This plate carries the taping machine's tube loader; 60 a year. x runs right from the tubes' outlet, y back from the tilting arm's middle.

Neighbours with threads:
- posts below, M6: x -438/-100, y -82/27
- tube uprights on top, M5: x -509.5/-10.5, y -60/-40; the left one must shift 10 left and 20 right
- pivot blocks below, M4: x -36.5/-13.5, y ±20

Neighbours with plain holes:
- tube guides on top, M4: x -399.5/-384.5/-185.5/-170.5 at y -122, x -384.5/-170.5 at y 18
- shuttle rail on top, M3: x -285, y -117.5/-92.5/-67.5/-42.5
- motor mount below, M4: x -154, y -79/-51
- bin behind, M4: x -490/-345/-200/-55, at y 35, 7.5 below the plate's top
- accessories in front, M5: x -422/-268/-252, at y -130, 7.5 below the plate's top

Passing through:
- the arm's hub, 24 wide, from x -90 rightward, with a post behind it from x 2
- a lug, 8 x 30, centred at x -201, y -107; stop it after 51 backward

Someone may lean on it with 300 N.

Most of the loader is placed by this plate, so I mill it from 15 mm 6061 and anodise it. With 300 N midway between posts 338 mm apart, and the width cut to 84 mm by the lug's slot, it bends by 300 x 338³ / (48 x 69,000 x 84 x 15³ / 12) = 0.15 mm. Its rear edge is also thick enough for the bin's M4 threads.

A 26 mm notch gives the hub 1 mm on each side. Behind the notch the plate ends at x -5, clear of the post.

The lug runs in a slot 81 long: 81 - 30 = 51 mm of travel, with the ends as stops. The slot is 15 wide with 3 mm corners, so each end has 9 mm of flat for the 8 mm lug to meet.

The left upright's screws sit in slots with 30 mm of travel. Screw heads for posts and pivot blocks are sunk in the top, those for the uprights in the underside.

The model, in build123d:

```python
"""Loader table."""

import math
from collections import defaultdict
from build123d import *

UP = (0, 0, 1)
DOWN = (0, 0, -1)
BACK = (0, 1, 0)
LEFT = (-1, 0, 0)
RIGHT = (1, 0, 0)
PITCH = {2: 0.4, 3: 0.5, 4: 0.7, 5: 0.8, 6: 1, 8: 1.25, 10: 1.5, 12: 1.75, 16: 2}  # ISO 261 coarse
CLEARANCE = {2: 2.4, 3: 3.4, 4: 4.5, 5: 5.5, 6: 6.6, 8: 9}  # ISO 273 medium
COUNTERBORE = {2: 4.4, 3: 6.5, 4: 8, 5: 10, 6: 11, 8: 15}
GUIDES = {  # rail width, height, hole pitch, counterbore depth; carriage top, gap, width, length, holes along, across, thread depth
    9: (9, 6.5, 20, 3.5, 10, 2, 20, 28.9, 10, 15, 3),
    12: (12, 8, 25, 4.5, 13, 3, 27, 34.7, 15, 20, 3.5),
    15: (15, 10, 40, 4.5, 16, 4, 32, 42.1, 20, 25, 4.5)}
TUBE_L = 520
TAPE_Y = -210
NOZZLE_R = 100
TRACK_Y = TAPE_Y + NOZZLE_R
CABINET = (0, 0, 0)  # the floor under the cabinet's middle
LOADER = (-450, TRACK_Y, 1105)  # the table's top under the tube's outlet


def grid(xs, ys, zs):
    """Every point of the given coordinates; each is a number or several."""
    xs, ys, zs = [v if isinstance(v, (tuple, list)) else (v,) for v in (xs, ys, zs)]
    return [(x, y, z) for x in xs for y in ys for z in zs]


def span(width, middle=0):
    return middle - width / 2, middle + width / 2


def plus(point, way, times=1):
    return tuple(p + times * w for p, w in zip(point, way))


def rail_holes(size, length, middle=0):
    pitch = GUIDES[size][2]
    count = int((length - 10) // pitch) + 1
    return [middle + (k - (count - 1) / 2) * pitch for k in range(count)]


class Screws:
    """A pattern of like screws: where their heads bear, in a module's coordinates, and the way the heads face. sink is the counterbore's depth."""
    every = defaultdict(list)

    def __init__(self, kind, d, length, module, out, seats, sink=0):
        self.kind, self.d, self.length, self.module, self.out, self.seats, self.sink = kind, d, length, module, out, seats, sink
        like = Screws.every[kind, d, length]
        self.names = [f"{kind} screw M{d}x{length}-{len(like) + k + 1}" for k in range(len(seats))]
        like += [(plus(seat, module), out) for seat in seats]

    def seen_from(self, module):
        return [plus(plus(seat, self.module), module or self.module, -1) for seat in self.seats]

    def nuts(self, stack):
        """Where nuts bear behind a stack of this thickness, and the way they face."""
        return [(plus(seat, self.out, -stack), plus(CABINET, self.out, -1)) for seat in self.seen_from(CABINET)]


FIXING_HOLE = 5
TABLE_X, TABLE_Y, TABLE_T = (-534, 14), (-130, 35), 15
LOADER_POSTS = ((-438, -100), (-82, 27))
STACK_Y = -50
STACK_ENDS = [(-TUBE_L - 0.5, RIGHT), (0.5, LEFT)]  # each upright's inner face, and the way it opens
LENGTH_RANGE = (TUBE_L - 530, TUBE_L - 500)
PUSHER_BACK = 1  # withdrawn, the pushers stand this far from the stack
SHUTTLE_X = -285
SHUTTLE_Y = -107
SHUTTLE_TRAVEL = PUSHER_BACK - STACK_Y
SHUTTLE_RAIL_L, SHUTTLE_RAIL_Y = 95, -80
TUBE_GUIDE_X = span(214, SHUTTLE_X)
PINION = (-186, -65, -48)
PINION_TEETH = 20
RACK_X = PINION[0] - PINION_TEETH / 2 - 5  # the line of its screws
TILT_PIVOT = (-25, 0, -30)
TABLE_FIXINGS = (-422, *span(16, -260))  # in its front edge, for accessories
HEAD_Y = 12
BIN_Y = (TABLE_Y[1], 265)
BIN_T = 1.2
LOADER_TOP_SCREWS = Screws("Cap", 6, 20, LOADER, UP, grid(*LOADER_POSTS, -7), 7)
UPRIGHT_SCREWS = [Screws("Cap", 5, 20, LOADER, DOWN, grid(x + 11 * way[0], span(20, STACK_Y), 5 - TABLE_T), 5) for x, way in STACK_ENDS]
TUBE_GUIDE_SCREWS = [Screws("Cap", 4, 12, plus(LOADER, RIGHT, x), UP, [(-7.5, -122, 4), (7.5, -122, 4), (7.5, 18, 4)]) for x in TUBE_GUIDE_X]
SHUTTLE_RAIL_SCREWS = Screws("Cap", 3, 8, LOADER, UP, grid(SHUTTLE_X, rail_holes(12, SHUTTLE_RAIL_L, SHUTTLE_RAIL_Y), 3.5))
SHUTTLE_MOUNT_SCREWS = Screws("Cap", 4, 45, LOADER, DOWN, grid(PINION[0] + 32, span(28, PINION[1]), PINION[2]))
PIVOT_BLOCK_SCREWS = Screws("Cap", 4, 16, LOADER, UP, grid(span(23, TILT_PIVOT[0]), span(40), -7), 7)
BIN_SCREWS = Screws("Button", 4, 8, LOADER, BACK, grid((-490, -345, -200, -55), BIN_Y[0] + BIN_T, -TABLE_T / 2))
LOW, HIGH = (Align.CENTER, Align.CENTER, Align.MIN), (Align.CENTER, Align.CENTER, Align.MAX)
CUT = Mode.SUBTRACT


def at(point, way=UP, across=None):
    """A place whose z points along way and whose x points along across."""
    return Location(Plane(point, x_dir=across or (BACK if way[0] else RIGHT), z_dir=way))


def section_plane(along, level):
    return {"x": Plane.YZ.offset(level), "y": Plane.XZ.offset(-level), "z": Plane.XY.offset(level)}[along]


def push(sketch, along, ends, mode):
    extrude(sketch, amount=abs(ends[1] - ends[0]), dir={"x": RIGHT, "y": BACK, "z": UP}[along], mode=mode)


def prism(along, ends, corners, mode=Mode.ADD):
    """An outline in the other two axes, extruded between ends; a corner's third number is its radius."""
    with BuildSketch(section_plane(along, min(ends))) as outline:
        with BuildLine():
            Polyline(*[c[:2] for c in corners], close=True)
        make_face()
        for u, v, r in [c for c in corners if len(c) == 3]:
            fillet(outline.vertices().sort_by_distance((u, v, 0))[0], r)
    push(outline.sketch, along, ends, mode)


def block(xs, ys, zs, r=0, along="z", mode=Mode.ADD):
    """A block between three pairs of faces; r rounds the edges that run along one axis."""
    us, vs, ends = {"x": (ys, zs, xs), "y": (xs, zs, ys), "z": (xs, ys, zs)}[along]
    with BuildSketch(section_plane(along, min(ends))) as outline:
        with Locations((sum(us) / 2, sum(vs) / 2)):
            if r:
                RectangleRounded(abs(us[1] - us[0]), abs(vs[1] - vs[0]), r)
            else:
                Rectangle(abs(us[1] - us[0]), abs(vs[1] - vs[0]))
    push(outline.sketch, along, ends, mode)


def pocket(xs, ys, zs, r=0, along="z"):
    block(xs, ys, zs, r, along, CUT)


def slots(along, ends, width, *pairs, mode=CUT):
    """Round-ended slots, each from one centre to another."""
    with BuildSketch(section_plane(along, min(ends))) as outline:
        for p, q in pairs:
            with Locations(((p[0] + q[0]) / 2, (p[1] + q[1]) / 2)):
                SlotCenterToCenter(math.dist(p, q), width, rotation=math.degrees(math.atan2(q[1] - p[1], q[0] - p[0])))
    push(outline.sketch, along, ends, mode)


def boss(d, way, length, *starts, mode=Mode.ADD):
    with Locations(*[at(start, way) for start in starts]):
        Cylinder(d / 2, length, align=LOW, mode=mode)


def bore(d, way, length, *starts):
    boss(d, way, length, *starts, mode=CUT)


def clear(*patterns, module=None):
    """Clearance holes for screws, with their counterbores or countersinks."""
    for s in patterns:
        with Locations(*[at(seat, s.out) for seat in s.seen_from(module)]):
            Cylinder(CLEARANCE[s.d] / 2, s.length, align=HIGH, mode=CUT)
            if s.sink:
                Cylinder(COUNTERBORE[s.d] / 2, s.sink, align=LOW, mode=CUT)
            if s.kind == "Countersunk":
                Cone(s.d / 2, 1.12 * s.d, 0.62 * s.d, align=HIGH, mode=CUT)


def tap(*patterns, module=None, past=None):
    """Tapped holes for screws: blind, with the core drilled deeper, or right through, so far past the screw's tip."""
    for s in patterns:
        depth = s.length + (past if past is not None else math.ceil(3 * PITCH[s.d]) / 2)
        with Locations(*[at(seat, s.out) for seat in s.seen_from(module)]):
            Cylinder(s.d / 2, depth, align=HIGH, mode=CUT)
            if past is None:
                Cylinder(round(s.d - PITCH[s.d], 1) / 2, depth + math.ceil(3 * PITCH[s.d]), align=HIGH, mode=CUT)


def tapped(d, way, depth, *mouths):
    bore(d, way, depth, *mouths)
    bore(round(d - PITCH[d], 1), way, depth + math.ceil(3 * PITCH[d]), *mouths)


(x0, x1), (y0, y1), notch = TABLE_X, TABLE_Y, HEAD_Y + 1
with BuildPart() as table:
    prism("z", (-TABLE_T, 0), [(x0, STACK_Y - 20), (x0 + 45, y0), (x1, y0), (x1, -notch), (-96, -notch, 5), (-96, notch, 5), (-5, notch), (-5, y1), (x0, y1)])
    pocket(span(15, RACK_X), (SHUTTLE_Y - 15, SHUTTLE_Y + 15 + SHUTTLE_TRAVEL), (-TABLE_T, 0), 3)
    for width, top in ((5.05, 0), (COUNTERBORE[5], UPRIGHT_SCREWS[0].sink - TABLE_T)):
        slots("z", (-TABLE_T, top), width, *[[(x + move, y) for move in LENGTH_RANGE] for x, y, _ in UPRIGHT_SCREWS[0].seats])
    clear(LOADER_TOP_SCREWS, UPRIGHT_SCREWS[1], PIVOT_BLOCK_SCREWS)
    tap(*TUBE_GUIDE_SCREWS, SHUTTLE_MOUNT_SCREWS, module=LOADER, past=TABLE_T)
    tap(SHUTTLE_RAIL_SCREWS, BIN_SCREWS)
    tapped(FIXING_HOLE, BACK, 6, *grid(TABLE_FIXINGS, y0, -TABLE_T / 2))

result = table.part
```
